- Covers a slot in a crawler's side cover, through which a wheel carrier is shifted to tension the track. No dust or drips may enter at any setting.
- Datum: the slot's centre, on the cover's outer face, x along the slot.
- Slot: 59 x 39, round-ended. A foam ring surrounds it, 65.6 x 45.6 outside, standing 1.5 proud when free.
- The carrier's spigot, 33 diameter, ends at z = 2 and moves from x = -10 to 10. A second foam ring lies round it.
- Two shoulder screws at (0, ±32) stay with the cover: shoulder 4 diameter and 2 high, head 7.
- The wheel's rim turns beyond z = 3.
- The part moves only when the track is tensioned. Its load is the foam's pressure.
- Quantity: 100 a year.

With 3 mm between cover and wheel, a flat plate is what fits. I take 1.5 mm 5052 sheet, laser cut and anodised. It lies from z = 0.5 to 2 and leaves 1 mm to the wheel.

The plate travels with the spigot, so at either end it stands 10 mm off the slot's centre. The foam ring's far edge is then 10 + 32.8 = 42.8 mm from the plate's centre. A disc of 88 mm still covers it, by 1.2 mm.

The bore is 33.4 mm, a loose fit on the spigot, because the second foam ring does the sealing. Two slots, 4.8 mm wide with 21 mm between end centres, let the plate run past the fixed screws over the full 20 mm. They lie outside the foam, so they open no way in.

The model, in build123d:

```python
"""Shutter. The origin is the bore's centre, on the face toward the cover, which lies 0.5 above the cover's outer face."""

from build123d import *

SLACKEN, TAKE_UP = 5, 15                  # the carrier's travel aft and forward from its nominal place
TRAVEL = SLACKEN + TAKE_UP
SHUTTER_D = 88
SHUTTER_T = 1.5
SHUTTER_PLAY = 0.4
SPIGOT_D = 33
GUIDE_Y = 32
GUIDE_D = 4


def shutter_outline():
    with BuildSketch() as outline:
        Circle(SHUTTER_D / 2)
        Circle((SPIGOT_D + SHUTTER_PLAY) / 2, mode=Mode.SUBTRACT)
        with Locations((0, -GUIDE_Y), (0, GUIDE_Y)):
            SlotCenterToCenter(TRAVEL + 1, GUIDE_D + 2 * SHUTTER_PLAY, mode=Mode.SUBTRACT)
    return outline.sketch


with BuildPart() as shutter:
    extrude(shutter_outline(), amount=SHUTTER_T)

result = shutter.part
```
